- Closes the foot of a compressor's oil separator vessel and lets all the oil run to a drain in its middle.
- Shell above: 273 mm outside, 4 mm wall, joined at the rim by a butt weld.
- Drain boss on the axis: 32 mm outside, 20 mm long, welded in. Its inner end must not stand above the head's inside.
- Room: the boss's mouth may lie at most 84 mm below the rim, because a drain valve and a coiled hose fit underneath. Three legs pass just outside the 273 mm diameter.
- Load: 11.5 bar inside, where the safety valve lifts. The Pressure Equipment Directive applies.
- Hot oil inside, a ventilated cabinet outside.
- 800 needed a year.

The head has to hold 11.5 bar in little height and drain at its lowest point. A half sphere would be 136.5 mm deep, too much for the room below. A dished head to DIN 28011 is 67 mm deep, and the boss's mouth then lies 83 mm below the rim.

I have it spun from a P355 blank, which suits 800 a year without press tools. The wall is 4 mm, like the shell's. Inside, the crown's radius is 273 mm and the knuckle's 28. A straight skirt of 14 mm keeps the weld away from the knuckle.

The crown carries 1.15 × 275 / (2 × 4) = 40 MPa. Bending raises the peak to an estimated 140 MPa, still to be tested, against a yield of 355.

A flat, 76 mm across, surrounds the 32 mm hole, so the boss stands square and its end lies flush with the inside all round. No ring of oil stays behind.

The part in CadQuery (millimetres):

```python
"""Vessel bottom head, drawn upside down: its rim lies at z = 0 and the crown rises along +z."""

import math
import cadquery as cq

CENTRE = (0, 0)


def polar(radius, degrees, centre=CENTRE):
    return centre[0] + radius * math.cos(math.radians(degrees)), centre[1] + radius * math.sin(math.radians(degrees))


G14 = (13.16, 1.337)
G12 = (20.96, 1.814)
G1 = (33.25, 2.309)
VESSEL_D = 273
VESSEL_WALL = 4
VESSEL_R = VESSEL_D / 2
HEAD_H = 62
NECK_SEAT_R = 64
CROWN_R, KNUCKLE_R, CROWN_FLAT = VESSEL_D + VESSEL_WALL, 32, 38  # outside radii of the heads, to DIN 28011, and of their flat
CROWN_Z = HEAD_H - math.sqrt(CROWN_R ** 2 - NECK_SEAT_R ** 2)  # the crown's centre, from the head's rim
HEAD_TOP = CROWN_Z + math.sqrt(CROWN_R ** 2 - CROWN_FLAT ** 2)
BOSSES = {"Inlet pipe": (50, 105, G1), "Filler boss": (45, 36, G1), "Small boss": (32, 20, G12), "Sensor boss": (22, 30, G14)}  # outside, length, port


def head_curve(t):
    """Points from the flat's edge to the skirt, at depth t in the wall."""
    turn = math.degrees(math.acos((VESSEL_R - KNUCKLE_R) / (CROWN_R - KNUCKLE_R)))
    crown_centre = (0, CROWN_Z)
    knuckle_centre = polar(CROWN_R - KNUCKLE_R, turn, crown_centre)
    radius, top = CROWN_R - t, HEAD_TOP - t
    flat_turn = math.degrees(math.asin((top - CROWN_Z) / radius))
    return (
        polar(radius, flat_turn, crown_centre),
        polar(radius, (flat_turn + turn) / 2, crown_centre),
        polar(radius, turn, crown_centre),
        polar(KNUCKLE_R - t, turn / 2, knuckle_centre),
        (VESSEL_R - t, knuckle_centre[1]),
    )


def dished_head(hole):
    """Skirt, knuckle and crown, with a flat round the hole; its peak stress is estimated at 140 MPa when the safety valve lifts."""
    flat, crown_mid, knuckle, knuckle_mid, skirt = head_curve(0)
    in_flat, in_crown_mid, in_knuckle, in_knuckle_mid, in_skirt = head_curve(VESSEL_WALL)
    return (
        cq.Workplane("XZ")
        .moveTo(hole / 2, HEAD_TOP)
        .lineTo(*flat)
        .threePointArc(crown_mid, knuckle)
        .threePointArc(knuckle_mid, skirt)
        .lineTo(VESSEL_R, 0)
        .lineTo(VESSEL_R - VESSEL_WALL, 0)
        .lineTo(*in_skirt)
        .threePointArc(in_knuckle_mid, in_knuckle)
        .threePointArc(in_crown_mid, in_flat)
        .lineTo(hole / 2, HEAD_TOP - VESSEL_WALL)
        .close()
        .revolve(360, (0, 0, 0), (0, 1, 0))
    )


head = dished_head(BOSSES["Small boss"][0])

result = head
```
